A carriage in a rehabilitation machine carries a 5 mm thick upright plate, which travels along an 8 mm slot in the top of an aluminium rail. Two identical seals, one on each side, must close that slot against fingers, crumbs and spilled drinks, and still let the plate through.

Datum: middle of the slot, top face of the rail.
- Each seal is held in a T-groove 9 mm from the middle: neck 2.6 wide and 1.8 deep, then 5 wide and 2 high.
- Length to cover: 692 mm, fitted from the rail's end.
- A housing leaves 11 mm to either side of the middle.
- A fork on the plate sweeps everything from 19 mm above the rail.
- The plate passes at up to 25 mm/s, for hours a day, with little drag.
- Wiped with ward disinfectant. 2,000 a year.

The seal has to bend aside thousands of times and spring back, so it is rubber. EPDM stands up to water and alcohol-based cleaners. The section is constant, so it is extruded and cut to 692 mm.

The foot is 4.7 wide and 1.8 high in the 5 x 2 groove, loose enough to slide in from the end. The neck is 2.68 in a 2.6 gap, but extruded rubber of that width varies by about 0.25 mm either way, so its grip can't be relied on. At its widest, 2.93, it is too tight to push in along 692 mm: the seal is then wetted with isopropyl alcohol and pulled in by its leading end, which stretches it thinner, and left to shrink back and dry. A drop of cyanoacrylate in the groove at each end keeps the seal from creeping along with the plate.

From a base that sits on the rail, a blade about 2 mm thick rises at a slant and ends 0.5 mm past the middle of the slot, 8.5 mm above the rail. There it presses against its partner. Tips that only just touch aren't enough: over such a reach extruded rubber varies by about 0.4 mm either way, so a gap of up to 0.8 mm can open and let a spilled drink through. With 0.5 mm more on each, the two still overlap by 0.2 mm at their shortest. That covers the 0.17 mm by which two necks at their narrowest, 2.43 in 2.6, let them shift apart. The passing plate pushes each tip aside by only 3 mm, and a blade more than 9 mm long takes that by bending gently. Together the two blades form a small roof, so drips run outward, and it stays well below the fork at 19 mm.

CAD program (CadQuery, mm):

```python
"""Slot lip.

The origin is the middle of the seal's own T-groove, on the rail's top face and halfway along the seal.
The tip points to -Y: the middle of the slot lies at y = -9.
"""

import cadquery as cq

RAIL_X1 = 800
RAIL_TOP = 62.5
LIP_Y, LIP_TOP, LIP_X0, LIP_NECK, LIP_FOOT = 9, 71, 108, (2.6, 1.8), (5, 2)
LIP_OVERLAP = 0.5  # each tip reaches so far past the slot's middle: extruded rubber varies by 0.4 over this reach


def both_sides(half):
    """Half an outline, followed by its mirror image in the second axis."""
    return half + [(-a, b, r) for a, b, r in reversed(half)]


def lip_section():
    """The two tips press together over the middle of the slot, and the passing plate parts them."""
    neck, (wide, high), tip = LIP_NECK[0] / 2 + 0.04, LIP_FOOT, -LIP_Y - LIP_OVERLAP
    root, top = -LIP_NECK[1], LIP_TOP - RAIL_TOP
    foot = [(neck, 0, 0), (neck, root, 0), (wide / 2 - 0.15, root, 0.4), (wide / 2 - 0.15, root - high + 0.2, 0.4)]
    return both_sides(foot) + [(-3, 0, 0), (-3, 1.2, 0), (-1.6, 1.2, 0), (tip, top - 1.2, 0.4), (tip, top, 0.4), (tip + 1.7, top, 0.8), (1.8, 1.2, 0), (1.8, 0, 0)]


LIP_L = RAIL_X1 - LIP_X0

section = lip_section()  # (y, z, corner radius)
seal = cq.Workplane("YZ").polyline([p[:2] for p in section]).close().extrude(LIP_L / 2, both=True)
for y, z, radius in section:
    if radius:
        seal = seal.edges("|X").edges(cq.selectors.NearestToPointSelector((0, y, z))).fillet(radius)

result = seal
```
